Under each wing of a drone hangs a boom with two lift rotors, bolted to fittings on the wing's two spars. Next to those fittings, and bonded to their faces, a rib must tie the spars together. In wing coordinates (x aft, z up) the spars are tubes of 50 mm at x = 25 and 20 mm at x = 180, both at z = 10, and are bonded in. The wing here runs from x = -110 to 324, is 64.4 mm thick, and has 1.2 mm skins that are bonded to the rib's edge. If one rotor stops, the other twists the boom nose-up or nose-down with up to 470 N m. The rib also carries an electrical socket on two M3 screws, 65 mm apart about x = -62, z = 5; its leads, up to 7.5 mm thick, pass through side by side over 50 mm. Make 120 a year.

The boom's 470 N m becomes a couple between spars 155 mm apart: 3.0 kN up at one and down at the other. That shear is the rib's main load, so it is cut from 4 mm 7075 plate. A flat laser-cut part needs no tool but a drilling jig.

The outline follows the skins' inside less a 0.1 mm glue line, and stops short of the thin trailing edge. The spar holes are 50.4 and 20.4 mm, which leaves 0.2 mm of glue round drawn tube. In 4 mm plate the ring of glue round the main spar would see 470,000 / (2 x π x 25.2² x 4) = 29 MPa from the twist, too much to trust to epoxy, so the front fitting's bonded face must lead most of it into the spar.

Slots lighten it: two between the spars and one behind. They leave flanges of about 8 mm above and below, so the shear stress beside a slot is about 3,030 / (2 x 8 x 4) = 47 MPa. Bending counts for more. Each flange carries half the shear, 1,515 N, past the slot. At the second slot, 11 mm behind its middle, a flange is about 9 mm deep and sees 1,515 x 11 / (4 x 9² / 6) = 309 MPa. The rear spar's force, 45 mm behind the slot's middle, adds 3,030 x 45 / 42 = 3.2 kN along each flange, or 90 MPa. Together that is about 400 MPa, against a yield of about 470 MPa for 7075-T6: it holds, but the slots can't grow. At the front a 54 x 14 mm window passes the leads, with a 3.4 mm screw hole on each side, drilled in a jig.

CAD program (CadQuery, mm):

```python
"""Wing rib B. Ties the spars together beside the boom's hardpoints, and carries the boom's socket."""

import math
import cadquery as cq

SIDES = (-1, 1)
UPPER, LOWER = FACES = (1, -1)
BOND = 0.1
TUBE_BOND = 0.2  # the bond line on drawn tube, which keeps its own tolerance
WING_SKIN = 1.2
PLY = 4
CLEAR = {3: 3.4, 4: 4.5, 5: 5.5, 6: 6.6, 8: 9}
SPAR_X, SPAR_Z = 25, 10
ROOT_SECTION, TIP_SECTION, TAPER_END = (-129, 342, 69, 14), (-44, 259, 44, 9), 1920
TRAILING_EDGE = 1.5  # half its thickness
MAIN_SPAR_D = 50
REAR_SPAR_D = 20
REAR_SPAR_X = 180
BOOM_RIB_Y = 423
PLUG_X = -62
PLUG_Z = 5
PLUG = (56, 28, 26)
BOOM_SOCKET_SCREWS = 65
INNER_SLOTS = [(62, 104), (114, 156), (200, 250)]
OUT = cq.Vector(0, 1, 0)


def blend(a, b, share):
    return tuple(p + (q - p) * share for p, q in zip(a, b))


def foil_height(u, thickness, camber, face):
    """Height of one face of a NACA four-digit section at the share u of its chord."""
    naca = 10 * (0.2969 * math.sqrt(u) - 0.126 * u - 0.3516 * u**2 + 0.2843 * u**3 - 0.1036 * u**4)
    return 4 * camber * u * (1 - u) + face * (thickness / 2 * naca + TRAILING_EDGE * u)


def foil(nose, tail, thickness, camber, face, steps=12):
    shares = [(k / steps) ** 2 for k in range(steps + 1)]
    return [cq.Vector(nose + u * (tail - nose), 0, foil_height(u, thickness, camber, face)) for u in shares]


def foil_at(section, x, face):
    nose, tail, thickness, camber = section
    return foil_height((x - nose) / (tail - nose), thickness, camber, face)


def heading(points, k):
    if k == 0:
        return (points[1] * 4 - points[0] * 3 - points[2]) * 0.5
    if k == len(points) - 1:
        return heading(points[::-1], 0) * -1
    return (points[k + 1] - points[k - 1]) * 0.5


def curve(points):
    ends = [heading(points, 0), heading(points, len(points) - 1)]
    return cq.Edge.makeSpline(points, tangents=ends, parameters=list(range(len(points))), scale=False)


def inset(points, wall, face):
    """One face of a section moved inward by the wall."""
    row = [p + heading(points, k).cross(OUT).normalized() * (-wall * face) for k, p in enumerate(points)]
    # a trailing edge keeps a wall too
    tip = heading(row, len(row) - 1)
    row[-1] = row[-1] + tip * ((points[-1].x - wall - row[-1].x) / tip.x)
    return row


def wing_section(y):
    return blend(ROOT_SECTION, TIP_SECTION, y / TAPER_END)


def outline(section, wall, keep=(0.004, 0.996)):
    """The room inside a skin, as a wire in the XZ plane."""
    edges = []
    for face in FACES:
        edge = curve(inset(foil(*section, face), wall, face))
        edges.append(edge.trim(*(edge.paramAt(end) for end in keep)))
    upper, lower = edges
    tail = cq.Edge.makeLine(upper.endPoint(), lower.endPoint())
    nose = cq.Edge.makeLine(lower.startPoint(), upper.startPoint())
    return cq.Wire.assembleEdges([upper, tail, lower, nose])


SPAR_HOLES = [(x, SPAR_Z, d + 2 * TUBE_BOND) for x, d in ((SPAR_X, MAIN_SPAR_D), (REAR_SPAR_X, REAR_SPAR_D))]
BOOM_SOCKET_HOLES = [(PLUG_X + side * BOOM_SOCKET_SCREWS / 2, PLUG_Z, CLEAR[3]) for side in SIDES]

rib = (
    cq.Workplane("XZ")
    .newObject([outline(wing_section(BOOM_RIB_Y + PLY / 2), WING_SKIN + BOND, (0.004, 0.92))])
    .toPending()
    .extrude(PLY / 2, both=True)
)

for x, z, d in SPAR_HOLES + BOOM_SOCKET_HOLES:
    rib = rib.pushPoints([(x, z)]).circle(d / 2).cutThruAll()

# A slot along the camber line for each span of x, leaving flanges of 8.
section = wing_section(BOOM_RIB_Y)
for front, rear in INNER_SLOTS:
    top = min(foil_at(section, x, UPPER) for x in (front + 10, rear - 10))
    bottom = max(foil_at(section, x, LOWER) for x in (front + 10, rear - 10))
    height = min(round(top - bottom) - 2 * 9, rear - front - 1)
    rib = rib.pushPoints([((front + rear) / 2, round((top + bottom) / 2))]).slot2D(rear - front, height).cutThruAll()

plug = cq.Workplane("XY").box(PLUG[0] - 2, PLY, 14).edges("|Y").fillet(4).translate((PLUG_X, 0, PLUG_Z + 2))

result = rib.cut(plug)
```
